In a gas breaker pole one moving piece compresses the gas, encloses a hot-gas room and carries 1250 A. It slides 55 mm. Heights count from its open lower end.

- A fixed piston 67.4 mm across, with a guide ring standing to 67.9, runs inside it. Below the piston's crown, twenty contacts press outward at 68 mm diameter with 30 N each.
- A deck closes the puffer at 85: its rim is 67.9 across and 2 thick, followed by an M66×1 thread 8 long.
- A nozzle's rim, 48 across, bears up under a roof at 129. Its 42 mm neck passes through and snaps over the top end at 149.5.
- Twenty outer fingers grip the top end at 48 mm diameter and must be spread on closing.
- Chamber wall: radius 41.
- Hot gas; 2,000 operations.
- 3,000 a year.

One piece does all three jobs, so the main current crosses no extra joint. Twenty contacts slide on it and hot gas fills it. I therefore take CuCr1Zr, which stays hard at temperatures that soften plain copper. A hot-extruded cup is solution-treated, quenched and aged, which gives the alloy its hardness, then turned and silvered.

The puffer wall is 3 mm, from 68 to 74 mm diameter: 669 mm², or 1.9 A/mm². The nose is 42 by 48 mm, with 424 mm² and 2.9 A/mm². Its top edge is rounded by 2.5 mm to spread the fingers. The mouth of the bore opens by 1 mm a side over 2 mm, to lead in the piston ring and inner contacts.

Above the deck's shoulder the bore steps to 64.9 mm. The M66×1 thread is cut into that step and ends in room for the tool. The 5 mm roof has rounded corners and takes the nozzle's thrust.

CAD program (OpenSCAD, mm):

```openscad
// Cylinder. Puffer cylinder, heating room and moving main contact in one.

$fn = 180;

CYLINDER_D = 74;
CYLINDER_BORE = 68;
CYLINDER_DEPTH = 85;
CYLINDER_L = 149.5;
DECK_T = 10;
DECK_RIM = 2;
DECK_THREAD = 66;
ROOM_D = 64.9;
ROOM_TO = 129;
ROOM_ROUND = 3;
ROOF_T = 5;
ROOF_ROUND = 6;
CONTACT_D = 48;
NOSE_BORE = 42;
NOSE_ROUND = 2.5;

ARC_STEPS = 16;
eps = 0.01;

function point(corner) = [corner[0], corner[1]];
function unit(v) = v / norm(v);

// Arc of radius r in the right-angled corner p, between its neighbours a and b.
function blend(a, p, b, r) =
    let (u = unit(a - p), v = unit(b - p), centre = p + r * (u + v))
    [for (i = [0 : ARC_STEPS])
        let (t = 90 * i / ARC_STEPS)
        centre - r * (v * cos(t) + u * sin(t))];

// A profile of corners [radius, height], or [radius, height, blend].
module half_section(corners) {
    n = len(corners);
    polygon([
        for (i = [0 : n - 1])
            let (c = corners[i], p = point(c))
            each len(c) == 3
                ? blend(point(corners[(i + n - 1) % n]), p, point(corners[(i + 1) % n]), c[2])
                : [p]
    ]);
}

module groove(inner_d, outer_d, width, z) {
    translate([inner_d / 2 - eps, z - eps])
        square([(outer_d - inner_d) / 2 + eps, width + eps]);
}

function cylinder_outside() =
    let (roof = ROOM_TO + ROOF_T)
    [
        [NOSE_BORE / 2, CYLINDER_L],
        [CONTACT_D / 2, CYLINDER_L, NOSE_ROUND],
        [CONTACT_D / 2, roof, 1],
        [CYLINDER_D / 2, roof, ROOF_ROUND]
    ];

function cylinder_inside() =
    let (r = CYLINDER_BORE / 2, step = CYLINDER_DEPTH + DECK_RIM)
    [
        [r + 1, 0],
        [r, 2],
        [r, step],
        [ROOM_D / 2, step],
        [ROOM_D / 2, ROOM_TO, ROOM_ROUND],
        [NOSE_BORE / 2 + 0.7, ROOM_TO],
        [NOSE_BORE / 2, ROOM_TO + 1.5]
    ];

rotate_extrude()
    difference() {
        half_section(concat(cylinder_outside(), [[CYLINDER_D / 2, 0, 1.5]], cylinder_inside()));
        groove(ROOM_D, DECK_THREAD, DECK_T, CYLINDER_DEPTH + DECK_RIM);
    }
```
